- Stop for the cut end of a ribbon cable in a connector press, for sockets of 24 to 34 ways. One per press, 500 a year.
- Datum: middle of the socket channel, on the flat table; x along the channel toward the operator, y to the right, in mm.
- The ribbon comes from the left, through the socket, and its end is to stop at y 4.
- The socket has a polarising bump, 3.8 wide, at the middle of its right side. The bump moves down past the stop as the socket closes.
- Depending on the size, the socket's middle lies anywhere from x -6.4 to 7.1. The stop must follow it, set with a hexagon key.
- Table: M4 threads at (0, 22.5) and (0, 44.5).
- Room: the lane between the ribbon guides is at least 30.6 wide. Out to y 12, the press bar comes down to 6 above the table.
- It takes only the push of a hand on the ribbon, whose insulation must not be scratched. Dry, indoors.

This stop has to move with the socket and let its bump through, so I make it a flat plate with a notch and two cross slots.

- **Notch:** 6 wide and 3 deep, in the end that meets the ribbon. The 3.8 bump has 1.1 to spare on each side.
- **Slots:** 4.5 wide with 12 of travel, 22 apart to match the table's threads. With the play round an M4 screw the plate shifts 6.25 either way. At the far position, 7.1, the notch is then 0.85 off the bump's middle, within the 1.1.
- **Width, 20:** the slots are 16.5 long overall and leave 1.75 of metal at each edge. The plate still fits the 30.6 lane.
- **Length, 47:** the notched end stands 18.5 from the nearer screw, which puts it at y 4. The slots alone don't square that end to the ribbon: while the screws are loose, their play lets the plate turn up to 12°. Set the end parallel to the channel, then tighten both screws, which hold it there.
- **Material and process:** 304 sheet, 2.5 thick, well under the bar's 6. It is cut by laser and tumbled, so that no burr marks the insulation.

CAD program (FreeCAD, mm):

```python
"""Wide key plate. The origin is the middle of the slot farther from the notch, on the underside; at mid-travel it lies at the brief's (0, 44.5)."""

import FreeCAD as App
import Part
from FreeCAD import Vector

CLEAR = {3: 3.4, 4: 4.5, 5: 5.5, 6: 6.6, 8: 9}  # ISO 273 medium
EDGE = 0.5  # radius in the notch's inner corners
STRIP_T = 2.5
SLOT_W = CLEAR[4]
KEY_SCREW_Y = (22.5, 44.5)
NOTCH_W = 6
NOTCH_DEPTH = 3
WIDE_KEY_W = 20
WIDE_KEY_L = 47
WIDE_KEY_END = 6.5
WIDE_KEY_TRAVEL = 12
width = WIDE_KEY_W
start = WIDE_KEY_END - WIDE_KEY_L
length = WIDE_KEY_L
slots = (KEY_SCREW_Y[0] - KEY_SCREW_Y[1], 0)
travel = WIDE_KEY_TRAVEL


def rounded_box(w, l, radius, y):
    """Box with rounded upright edges, centred on x, from y upwards."""
    box = Part.makeBox(w, l, STRIP_T, Vector(-w / 2, y, 0))
    upright = [e for e in box.Edges
               if e.BoundBox.XLength < 0.01 and e.BoundBox.YLength < 0.01]
    return box.makeFillet(radius, upright)


def slot(y):
    """Slot along x, centred on (0, y)."""
    x = travel / 2
    r = SLOT_W / 2
    wire = Part.Wire([
        Part.LineSegment(Vector(-x, y - r, 0), Vector(x, y - r, 0)).toShape(),
        Part.Arc(Vector(x, y - r, 0), Vector(x + r, y, 0), Vector(x, y + r, 0)).toShape(),
        Part.LineSegment(Vector(x, y + r, 0), Vector(-x, y + r, 0)).toShape(),
        Part.Arc(Vector(-x, y + r, 0), Vector(-x - r, y, 0), Vector(-x, y - r, 0)).toShape(),
    ])
    return Part.Face(wire).extrude(Vector(0, 0, STRIP_T))


plate = rounded_box(width, length, 1, start)
plate = plate.cut(rounded_box(NOTCH_W, 2 * NOTCH_DEPTH, EDGE, start - NOTCH_DEPTH))
for y in slots:
    plate = plate.cut(slot(y))

result = plate
Part.show(result)
```
